- Central frame of a six-rotor drone, out in showers. Datum: centre, in the arms' plane; z up, nose +y.
- Six arms, every 60° from +x: 27 mm square tubes, corners R9, inner ends at radius 61, M3 screws above and below at 80 and 110. Each brings 120 N of lift at radius 700.
- An 18 mm wire way from each tube to a central well. Its hexagonal board: 113 across flats, top at z -26.4, screws at radius 58 (30°, 150°, 210°, 330°).
- Above: deck on z 22, M3 at radius 72, same angles; canopy gasket on z 22, M3 at radius 133 over the arms, on z 30 to 33.5.
- Below: plate on z -37, M3 at (±67, 0), (0, ±72); leg feet on z -24, M3 at x ±76 and ±100, y ±40 and ±70. A radio's two 1.5 mm leads come up through the frame at (-88, -21.3).
- A lamp's lens, 21 mm high, 26 mm wide at the top and 19 mm at its foot, fills a notch in the tail wall's rim and laps the wall beside and below it by 1.5 mm.
- The maker's moulds draw side cores only along two square directions.
- 1,000 a year.

Six sockets, a well and nearly sixty screw places in one piece call for a moulding, and 1,000 a year pays for the mould. PA6-GF30 gives the stiffness.

Each arm works its socket hard: 120 N x 599 mm over 81 mm of depth is about 0.9 kN at either end. The sockets therefore run from radius 61 to the outer face at 142, tied together by 1.4 mm ribs.

All pockets open up or down, most of them from a 2.5 mm web at mid-height, so the mould opens in one pull. Outer walls have 1° of draft, ribs 0.6°. Side cores can reach only two of the six sockets. So each is cored from above, closed over the tube by four hoops, which their draft leaves 3.1 mm wide there, then milled through to 0.1 mm of play a side. The hoops also back the ribs against the cutter.

Posts take heat-set M3 inserts where covers and feet come off for service. The arm screws pass through wells and thread into the tubes. Slots from below core out the thick wall under each socket.

The part in CadQuery (millimetres):

```python
"""Body."""

import math
import cadquery as cq

ARM_COUNT = 6
ARM_STEP = 360 / ARM_COUNT
DRAFT = 1  # on walls
RIB_DRAFT = 0.6  # on ribs, posts and bores
WALL = 2.5
M3_CLEAR = 3.4
INSERT_D, INSERT_L = 4, 5  # M3 heat-set insert
FACE_R = 142  # the six faces that the arms leave
SIDE_FACE, SLANT_FACE, NOSE_FACE, TAIL_FACE = 26, 30, 29, 37  # how far those faces reach beside an arm
WAIST = (116, 49)
BODY_TOP, BODY_KNEE, BODY_BOTTOM, BODY_BEVEL = 22, -26, -37, 20
INNER_WALL = 2
RIB = 1.4
RIBS_ALONG, RIB_OUTER = (-13, 0, 13), 27
RIB_RING, RIBS_ACROSS, RIB_END = 80, (95, 110), 101
WELL = 58  # half the width of the six-sided wiring well
LEAD_WAY, SOCKET_LEAD_IN = 18, 1  # an XT60 passes the way into the well
SOCKET_STOCK = 0.5  # the mould draws no side core at 60 degrees, so the sockets are cored from above and milled through
SOCKET_HOOPS, HOOP_W = (68, 80, 95, 110), 4  # they close each socket over the tube and back the ribs against the cutter
ROOT_SCREWS, ROOT_SEAT = (80, 110), 18.5
SCREW_WELL, SCREW_WELL_WALL = 6.4, 1.5
POST_D = 8
CANOPY_SCREW_R = 133
DECK_SCREW_R = 72
BELLY_SCREWS = [(67, 0), (0, 72), (-67, 0), (0, -72)]
CORNER_ANGLES = (30, 150, 210, 330)
PDB_Z, PDB_SCREW_R, PDB_LUG_D, PDB_LUG_H, PDB_PILOT = -26.4, 58, 6.5, 10, 2.3
SLOT_W, SLOT_PITCH, SLOT_FROM, SLOT_TO = 4, 5.8, 124.5, 137.5  # coring slots under each arm
GRILLE_W, GRILLE_PITCH, GRILLE_COUNT, GRILLE_DEPTH = 5, 6.8, 10, 1.2
GRILLE_TOPS = {90: -23, 270: -15}
LAMP_TOP_W = 26
LAMP_FOOT_W = 19
LAMP_H = 21
LAMP_LAP = 1.5
RADIO_WAY, RADIO_WAY_D = (-88, -21.3), 5
BAY_X, BAY_W, BAY_Z = 70, 41, -24  # recess for a leg socket
FOOT_POST_H, FOOT_TIE = 9, (78, 43.5)
CANOPY_BOSS_H = 4
CANOPY_SEATS = [34, 37.5, 37.5, 34, 34.5, 34.5]  # screw seats, arm by arm
INNER_W, INNER_CORNER = 27, 9
INNER_FROM = 61
TUBE_PLAY = 0.1  # a side
LEG_Y = 55
FOOT_X = (76, 100)
FOOT_Y = 15
FAR = 400


def tan(degrees):
    return math.tan(math.radians(degrees))


def polar(radius, angle, across=0):
    c, s = math.cos(math.radians(angle)), math.sin(math.radians(angle))
    return (radius * c - across * s, radius * s + across * c)


def both_sides(half):
    """A whole outline, anticlockwise, from its right half listed tail first."""
    return [*half, *((-x, y) for x, y in reversed(half))]


def inset(points, by):
    """An anticlockwise outline moved inward, with mitred corners."""
    moved = []
    for before, here, after in zip(points[-1:] + points, points, points[1:] + points[:1]):
        a = (cq.Vector(*here) - cq.Vector(*before)).normalized()
        b = (cq.Vector(*after) - cq.Vector(*here)).normalized()
        reach = by / (1 + a.dot(b))
        moved.append((here[0] - reach * (a.y + b.y), here[1] + reach * (a.x + b.x)))
    return moved


def faceted(points, *levels):
    """A flat-faced solid through an outline at levels (z, inset), lowest first."""
    rings = [[cq.Vector(x, y, z) for x, y in inset(points, by)] for z, by in levels]
    sides = [[low[i - 1], low[i], high[i], high[i - 1]] for low, high in zip(rings, rings[1:]) for i in range(len(points))]
    faces = [cq.Face.makeFromWires(cq.Wire.makePolygon(corners, close=True)) for corners in (rings[0][::-1], *sides, rings[-1])]
    return cq.Solid.makeSolid(cq.Shell.makeShell(faces))


def drafted(points, start, end, angle=DRAFT):
    """An outline drawn from z = start to z = end, narrowing as it goes."""
    return faceted(points, *sorted([(start, 0), (end, abs(end - start) * tan(angle))]))


def oblong(x0, x1, y0, y1):
    return [(x0, y0), (x1, y0), (x1, y1), (x0, y1)]


def hexagon(half):
    return [polar(half / math.cos(math.radians(30)), 30 + 60 * k) for k in range(6)]


def post(d, start, end, angle=RIB_DRAFT):
    """A round post from z = start to z = end, d across at its end and wider at its start."""
    root = d / 2 + abs(end - start) * tan(angle)
    return cq.Solid.makeCone(root, d / 2, abs(end - start), cq.Vector(0, 0, start), cq.Vector(0, 0, end - start))


def cored(d, start, end):
    """A core pin from z = start to z = end, d across at its start."""
    return post(d - 2 * abs(end - start) * tan(RIB_DRAFT), start, end)


def insert_hole(mouth, floor):
    """The seat of an M3 insert, and the cored hole behind it."""
    seat = mouth + math.copysign(INSERT_L + 0.5, floor - mouth)
    return pin(INSERT_D, (0, 0, mouth), (0, 0, seat)).fuse(cored(INSERT_D - 0.3, seat, floor))


def pin(d, start, end):
    """A plain round from one point to another."""
    way = cq.Vector(*end) - cq.Vector(*start)
    return cq.Solid.makeCylinder(d / 2, way.Length, cq.Vector(*start), way)


def at(p, shape):
    """A shape moved to a point of the plan."""
    return shape.translate(cq.Vector(*p))


def turned(shape, angle):
    """A shape turned about the body's axis."""
    return shape.rotate((0, 0, 0), (0, 0, 1), angle)


def group(shapes):
    """Several shapes on one workplane."""
    return cq.Workplane("XY").newObject(shapes)


def at_arms(tool):
    """A shape repeated at every arm."""
    return group([turned(tool.val(), a) for a in ARM_ANGLES])


def tube_section(grow=0):
    """The inner arm's section, grown all round."""
    return cq.Sketch().rect(INNER_W + 2 * grow, INNER_W + 2 * grow).vertices().fillet(INNER_CORNER + grow)


def tube_bar(start, end, grow=0):
    """The inner arm's section, grown all round, from x = start to x = end."""
    return cq.Workplane("YZ", origin=(start, 0, 0)).placeSketch(tube_section(grow)).extrude(end - start)


def tube_taper(*stations):
    """The inner arm's section through stations (x, grown by)."""
    sections = [tube_section(grow).moved(cq.Location(cq.Vector(0, 0, x))) for x, grow in stations]
    return cq.Workplane("YZ").placeSketch(*sections).loft(ruled=True)


def socket_hump(start, end, grow, down_to=0):
    """The upper half of a socket's outside, with drafted flanks that run on down to down_to."""
    half = INNER_W / 2 + grow
    foot = half + (half - down_to) * tan(DRAFT)
    return (
        cq.Workplane("YZ", origin=(start, 0, 0))
        .polyline([(-foot, down_to), (foot, down_to), (half, half), (-half, half)])
        .close()
        .extrude(end - start)
        .faces(">Z")
        .edges("|X")
        .fillet(INNER_CORNER + grow)
    )


ARM_ANGLES = [ARM_STEP * k for k in range(ARM_COUNT)]
PLAN = both_sides([polar(FACE_R, -60, -TAIL_FACE), polar(FACE_R, -60, SLANT_FACE), (WAIST[0], -WAIST[1]), (FACE_R, -SIDE_FACE),
                   (FACE_R, SIDE_FACE), WAIST, polar(FACE_R, 60, -SLANT_FACE), polar(FACE_R, 60, NOSE_FACE)])
END_WALLS = {90: polar(FACE_R, 60, NOSE_FACE)[1], 270: polar(FACE_R, 60, TAIL_FACE)[1]}
LEG_CORNERS = [(1, -1), (1, 1), (-1, 1), (-1, -1)]
FOOT_SCREWS = [(sx * x, sy * LEG_Y + dy) for sx, sy in LEG_CORNERS for x in FOOT_X for dy in (-FOOT_Y, FOOT_Y)]
DECK_SCREWS = [polar(DECK_SCREW_R, a) for a in CORNER_ANGLES]
PDB_SCREWS = [polar(PDB_SCREW_R, a) for a in CORNER_ANGLES]
TAIL_LAMP = cq.Plane(
    origin=(0, -END_WALLS[270], BODY_TOP),
    xDir=(1, 0, 0),
    normal=(0, -math.cos(math.radians(DRAFT)), -math.sin(math.radians(DRAFT))),
)  # on the tail wall, z outward


def rib(a, b, tip, root):
    """A drafted rib between two points of the plan, RIB thick at z = tip."""
    way = cq.Vector(*b) - cq.Vector(*a)
    half = RIB / 2 + abs(tip - root) * tan(RIB_DRAFT)
    bar = (
        cq.Workplane("YZ")
        .polyline([(-RIB / 2, tip), (RIB / 2, tip), (half, root), (-half, root)])
        .close()
        .extrude(way.Length)
    )
    return at(a, turned(bar.val(), math.degrees(math.atan2(way.y, way.x))))


def rib_grid(tip, root):
    ring = hexagon(RIB_RING)
    rim = FACE_R - BODY_BEVEL - INNER_WALL / 2
    lines = [(ring[k - 1], ring[k]) for k in range(6)]
    for a in ARM_ANGLES:
        lines += [(polar(WELL, a, y), polar(FACE_R, a, y)) for y in RIBS_ALONG]
        reach = RIBS_ACROSS[-1 if a % 180 else 0] + RIB / 2
        lines += [(polar(RIB_RING, a, y), polar(reach, a, y)) for y in (-RIB_OUTER, RIB_OUTER)]
        lines += [(polar(r, a, -RIB_OUTER), polar(r, a, RIB_OUTER)) for r in RIBS_ACROSS]
    lines += [(polar(WELL, a), polar(FACE_R, a)) for a in CORNER_ANGLES]
    for a, wall in END_WALLS.items():
        half = RIB_END * tan(30) - RIB_OUTER / math.cos(math.radians(30))
        lines += [(polar(WELL, a), polar(wall - FACE_R + rim, a)), (polar(RIB_END, a, -half), polar(RIB_END, a, half))]
    return group([rib(a, b, tip, root) for a, b in lines])


def leg_bays(grow=0):
    outlines = [oblong(*sorted((sx * (BAY_X - grow), sx * FAR)), sy * LEG_Y - BAY_W / 2 - grow, sy * LEG_Y + BAY_W / 2 + grow) for sx, sy in LEG_CORNERS]
    return group([drafted(o, BODY_BOTTOM - 1, BAY_Z + grow) for o in outlines])


def body_skin():
    return faceted(PLAN, (BODY_BOTTOM, BODY_BEVEL), (BODY_KNEE, (BODY_TOP - BODY_KNEE) * tan(DRAFT)), (BODY_TOP, 0))


def body_upper_room():
    """The pockets that open upward: over the web, and down between the inner and the outer wall."""
    top, lean = BODY_TOP + 1, (BODY_TOP - BODY_KNEE) * tan(DRAFT)
    room = faceted(PLAN, (BODY_BOTTOM + WALL, BODY_BEVEL + WALL / 2), (BODY_KNEE + WALL / 2, WALL + lean), (top, WALL))
    wall_foot = drafted(inset(PLAN, BODY_BEVEL - (top - BODY_BOTTOM) * tan(RIB_DRAFT)), BODY_BOTTOM, top + 1, RIB_DRAFT)
    wall_inside = lambda floor: drafted(inset(PLAN, BODY_BEVEL + INNER_WALL), top + 2, floor, RIB_DRAFT)
    trough = socket_hump(WELL, FACE_R, TUBE_PLAY - SOCKET_STOCK, -top).rotate((0, 0, 0), (1, 0, 0), 180)
    troughs = [turned(trough, a).intersect(wall_inside(-INNER_W)).val() for a in ARM_ANGLES]
    hoops = [drafted(oblong(r - HOOP_W / 2, r + HOOP_W / 2, -INNER_W, INNER_W), -INNER_W, top, RIB_DRAFT) for r in SOCKET_HOOPS]
    socket = socket_hump(WELL, FACE_R, TUBE_PLAY + WALL, BODY_BOTTOM).cut(trough.cut(group(hoops)).solids())
    return (
        cq.Workplane(obj=room)
        .cut(group([wall_foot.cut(wall_inside(WALL / 2))]))
        .union(group(troughs))
        .cut(at_arms(socket))
        .cut(drafted(hexagon(WELL + WALL + 1.2), -INNER_W, top + 1, RIB_DRAFT))
        .cut(leg_bays(WALL))
        .cut(rib_grid(top + 1, BODY_BOTTOM))
    )


def body_lower_room():
    """The pockets that open downward, and the slots that core out the wall under each socket."""
    bottom = BODY_BOTTOM - 1
    slots = [drafted(oblong(SLOT_FROM, SLOT_TO, y - SLOT_W / 2, y + SLOT_W / 2), bottom, -INNER_CORNER, RIB_DRAFT) for y in (SLOT_PITCH * n for n in range(-2, 3))]
    return (
        cq.Workplane(obj=drafted(inset(PLAN, BODY_BEVEL + INNER_WALL - 0.5), bottom, -WALL / 2, RIB_DRAFT))
        .cut(drafted(hexagon(WELL + WALL + 0.5), 0, bottom - 1, RIB_DRAFT))
        .cut(rib_grid(bottom - 1, 0))
        .union(group([turned(slot, a) for a in ARM_ANGLES for slot in slots]))
        .cut(at_arms(socket_hump(WELL, FACE_R, TUBE_PLAY + WALL).rotate((0, 0, 0), (1, 0, 0), 180)))
    )


def body_well():
    """The wiring well through the middle, waisted at the power board's seat."""
    return faceted(hexagon(WELL), (BODY_BOTTOM - 1, (BODY_BOTTOM - 1 - PDB_Z) * tan(DRAFT)), (PDB_Z, 0), (BODY_TOP + 1, (PDB_Z - BODY_TOP - 1) * tan(RIB_DRAFT)))


def body_socket():
    """One arm socket's bore, with the shoulder that the tube stops on and the wire way behind it."""
    return (
        tube_bar(INNER_FROM, FACE_R - SOCKET_LEAD_IN, TUBE_PLAY)
        .union(tube_taper((FACE_R - SOCKET_LEAD_IN, TUBE_PLAY), (FACE_R + SOCKET_LEAD_IN, TUBE_PLAY + 2 * SOCKET_LEAD_IN)))
        .union(group([pin(LEAD_WAY, (WELL - 1, 0, 0), (INNER_FROM, 0, 0))]))
    )


def lamp_outline(less=0):
    return inset([(-LAMP_FOOT_W / 2, -LAMP_H), (LAMP_FOOT_W / 2, -LAMP_H), (LAMP_TOP_W / 2, 0), (-LAMP_TOP_W / 2, 0)], less)


def lamp_notch(less, top):
    """The outline of the lamp's notch in the tail wall, open at the top."""
    a, b, c, d = lamp_outline(less)
    flare = (c[0] - b[0]) / (c[1] - b[1]) * (top - c[1])
    return [a, b, (c[0] + flare, top), (d[0] - flare, top)]


def body_moulding():
    lean = (BODY_TOP - BODY_KNEE) * tan(DRAFT)
    socket_top = INNER_W / 2 + TUBE_PLAY + WALL / 2
    well_d = SCREW_WELL + 2 * SCREW_WELL_WALL
    body = (
        cq.Workplane(obj=body_skin())
        .cut(leg_bays())
        .cut(body_upper_room().solids())
        .cut(body_lower_room().solids())
        .cut(body_well())
    )
    # posts for the inserts, wells for the arm screws, lugs for the power board
    canopy_posts = [(polar(CANOPY_SCREW_R, a), seat - CANOPY_BOSS_H) for a, seat in zip(ARM_ANGLES, CANOPY_SEATS)]
    root_screws = [polar(r, a) for a in ARM_ANGLES for r in ROOT_SCREWS]
    belly_posts = [(p, -socket_top if p[0] else 0) for p in BELLY_SCREWS]
    hung_feet, low_feet = ([p for p in FOOT_SCREWS if abs(p[0]) == x] for x in FOOT_X)
    body = body.union(group(
        [at(p, post(POST_D, -socket_top, top)) for p, top in canopy_posts]
        + [at(p, post(POST_D, 0, BODY_TOP)) for p in DECK_SCREWS]
        + [at(p, post(POST_D, root, BODY_BOTTOM)) for p, root in belly_posts]
        + [at(p, post(POST_D, 0, BAY_Z)) for p in hung_feet]
        + [at(p, post(POST_D, BAY_Z, BAY_Z + FOOT_POST_H)) for p in low_feet]
        + [at((sx * FOOT_TIE[0], sy * FOOT_TIE[1]), post(INSERT_D, 0, BAY_Z)) for sx, sy in LEG_CORNERS]
        + [at(p, post(well_d, -socket_top, end)) for p in root_screws for end in (BODY_TOP, BODY_BOTTOM)]
        + [at(p, post(PDB_LUG_D, PDB_Z, PDB_Z + PDB_LUG_H)) for p in PDB_SCREWS]
    ))
    lug_tie = drafted(oblong(PDB_SCREW_R + PDB_PILOT, hexagon(WELL + 1)[1][1], -WALL / 2, WALL / 2), PDB_Z, PDB_Z + PDB_LUG_H)
    body = body.union(group([turned(lug_tie, a) for a in CORNER_ANGLES]))
    body = body.cut(group([at(p, post(SCREW_WELL, end, way * ROOT_SEAT)) for p in root_screws for way, end in ((1, BODY_TOP + 1), (-1, BODY_BOTTOM - 1))]))
    body = body.cut(group(
        [at(p, cored(M3_CLEAR + 0.1, way * ROOT_SEAT, 0)) for p in root_screws for way in (1, -1)]
        + [at(p, insert_hole(top, 0).fuse(cored(M3_CLEAR, -ROOT_SEAT, 0))) for p, top in canopy_posts]
        + [at(p, insert_hole(BODY_TOP, WALL / 2)) for p in DECK_SCREWS]
        + [at(p, insert_hole(BODY_BOTTOM, root - WALL / 2)) for p, root in belly_posts]
        + [at(p, insert_hole(BAY_Z, -WALL)) for p in hung_feet]
        + [at(p, insert_hole(BAY_Z, BAY_Z + FOOT_POST_H - 2)) for p in low_feet]
        + [pin(PDB_PILOT, (*p, PDB_Z), (*p, PDB_Z + PDB_LUG_H)) for p in PDB_SCREWS]
        + [pin(RADIO_WAY_D, (*RADIO_WAY, -WALL), (*RADIO_WAY, WALL))]
    ))
    # flutes at nose and tail, and the tail lamp's notch
    across = [GRILLE_PITCH * (n - (GRILLE_COUNT - 1) / 2) for n in range(GRILLE_COUNT)]
    flutes = [turned(drafted(oblong(END_WALLS[a] - lean - GRILLE_DEPTH, FAR, y - GRILLE_W / 2, y + GRILLE_W / 2), BODY_KNEE - WALL, top), a)
              for a, top in GRILLE_TOPS.items() for y in across]
    notch = cq.Workplane(TAIL_LAMP).polyline(lamp_notch(LAMP_LAP, 1)).close().extrude(WALL + 0.5, both=True)
    return body.cut(group(flutes)).cut(notch)


def make_body():
    return body_moulding().cut(at_arms(body_socket()))


result = make_body()
```
